- Passes the clamping force of a wing nut to a cowbell holder below it, and keeps the wings clear of that holder.
- Datum: the holder's flat seat. An M8 stud rises 28.5 mm above it.
- Two ribs flank the stud, 15.7 mm apart at the seat. They rise toward the back: 9 mm high beside the stud, 21 mm high at 16 mm behind it.
- The nut has a 14 mm hub with 12 mm of thread. Its wings span 31 mm and begin 4 mm above its underside, beside the hub; their lower edge rises outward, to 6 mm at 12 mm from the axis and 10 mm at 15 mm. It must turn freely and use its full thread.
- Clamping force about 2 kN, by hand.
- On view, and taken off at every packing; 3,000 a year.

Placed straight on the seat, the nut's wings would strike the rising ribs. The sleeve has to lift them by about 10 mm. The stud sets the other limit: 28.5 − 12 = 16.5 mm. I choose 16 mm, which gives the wings about 6 mm of height to spare and still fills the nut's thread.

The outside is 14 mm, the same as the hub, and leaves 0.8 mm to each rib. An 8.5 mm bore drops easily over the stud. The ring between them has 97 mm², so 2 kN presses it with about 21 MPa.

It is turned from free-cutting steel bar and chromed. Both outer edges have a 0.5 mm chamfer, so either end can go down.

The model, in FreeCAD:

```python
"""Sleeve."""

import FreeCAD as App
import Part
from FreeCAD import Vector

SLEEVE_D, SLEEVE_L = 14, 16
M8_CLEAR = 8.5
EDGE_BREAK = 0.5


def make_ring(inside, outside, length):
    outer = Part.makeCylinder(outside / 2, length)
    return outer.cut(Part.makeCylinder(inside / 2, length))


ring = make_ring(M8_CLEAR, SLEEVE_D, SLEEVE_L)
outer_rims = [
    e
    for e in ring.Edges
    if isinstance(e.Curve, Part.Circle) and abs(e.Curve.Radius - SLEEVE_D / 2) < 1e-6
]
sleeve = ring.makeChamfer(EDGE_BREAK, outer_rims)

result = sleeve
Part.show(result)
```
